- Fixes a drone's power lead to a landing gear crossbar and takes the tether's pull, so that the lead and its plug carry none.
- Datum: crossbar axis; x rearward, y up, z along the bar.
- Crossbar: 12 mm round tube, not to be drilled. The clamp can be slid on from its end.
- Lead: 4.5 mm, running vertically at x = 11.5, z = 0, in a split rubber sleeve 7 mm across.
- A cap, 19 mm wide and 10 mm high, centred at y = 12, squeezes the sleeve into a 6.4 mm round. Its M3 screws sit at z = ±6.2.
- A snap hook of 4 mm wire hangs at (0, -15, -12.5) and takes up to 270 N downward.
- Wet, outdoors.
- 100 needed a year.

The pull must go from hook to bar without touching the lead, so one milled 6061 block does both jobs separately.

The block is 19 mm long and bored 12.05 mm for the bar. An M4 set screw in the 4 mm front wall stops it from sliding or turning, and the bar needs no hole.

A 5 mm lug under the block carries the hook in a 6 mm eye. The eye lies straight below the bar's axis, so 270 N does not twist the clamp round the bar. The eye lies just beyond the block's end, so the lug is held on one side only. Even if the 3 mm of metal below the eye took the whole pull, 3 mm out from the block, the shear would be 270 / (3 × 5) = 18 MPa and the bending 270 × 3 / (5 × 3² / 6) = 108 MPa. 6061-T6 yields at about 275 MPa.

The lead lies in a half-round groove down the back, 2.3 mm from the bar's bore. Above the bar, an 8 mm thick tab rises to y = 17. It takes the cap's two M3 threads through its full thickness, clear of the bar.

The part in build123d (millimetres):

```python
"""Tether clamp. z along the crossbar, x rearward. The lead runs down a groove in its back, and the hook hangs in the lug under it."""

from build123d import *

BAR_D = 12
TETHER_OFF = 11.5
GRIP_W, GRIP_FRONT, GRIP_HALF, GRIP_TOP, GRIP_TAB, GRIP_CAP = 19, 10, 9, 17, 8, (5.5, 10)  # the block surrounds the bar, and the lead lies behind it
GRIP_BORE = 6.4
GRIP_SCREWS = 12.4
HOOK_EYE = (0, -15, -12.5)
HOOK_EYE_D = 6
HOOK_EYE_T = 5


class Bore(BasePartObject):
    """A plain hole down from each location."""

    def __init__(self, d, depth):
        super().__init__(Solid.make_cylinder(d / 2, depth, Plane(origin=(0, 0, -depth))), mode=Mode.SUBTRACT)


def facing(point, normal):
    return Location(Plane(origin=point, z_dir=normal))


GRIP_Y = GRIP_TOP - GRIP_CAP[1] / 2
GRIP_BAR, GRIP_GRUB = Pos(0, 0, GRIP_W / 2), facing((-GRIP_FRONT, 0, 0), (-1, 0, 0))
GRIP_EYE = Pos(HOOK_EYE) * facing((HOOK_EYE_T / 2, 0, 0), (1, 0, 0))
GRIP_LEAD = facing((TETHER_OFF, GRIP_TOP, 0), (0, 1, 0))
GRIP_PLACES = [facing((TETHER_OFF, GRIP_Y, s * GRIP_SCREWS / 2), (1, 0, 0)) for s in (1, -1)]
GRIP_BOTTOM = HOOK_EYE[1] - HOOK_EYE_D
CLAMP_BAR_BORE = BAR_D + 0.05

with BuildPart() as clamp:
    with BuildSketch():
        Polygon((-GRIP_FRONT, -GRIP_HALF), (TETHER_OFF, -GRIP_HALF), (TETHER_OFF, GRIP_TOP), (TETHER_OFF - GRIP_TAB, GRIP_TOP), (TETHER_OFF - GRIP_TAB, GRIP_HALF), (-GRIP_FRONT, GRIP_HALF), align=None)
    extrude(amount=GRIP_W / 2, both=True)
    with Locations((0, GRIP_BOTTOM, HOOK_EYE[2] - HOOK_EYE_D)):
        Box(HOOK_EYE_T, -GRIP_HALF - GRIP_BOTTOM, 4 * HOOK_EYE_D, align=(Align.CENTER, Align.MIN, Align.MIN))
    for place, d, depth in ((GRIP_BAR, CLAMP_BAR_BORE, GRIP_W), (GRIP_GRUB, 4, GRIP_FRONT), (GRIP_EYE, HOOK_EYE_D, HOOK_EYE_T), (GRIP_LEAD, GRIP_BORE, GRIP_TOP + GRIP_HALF), *[(p, 3, GRIP_TAB) for p in GRIP_PLACES]):
        with Locations(place):
            Bore(d, depth)

result = clamp.part
```
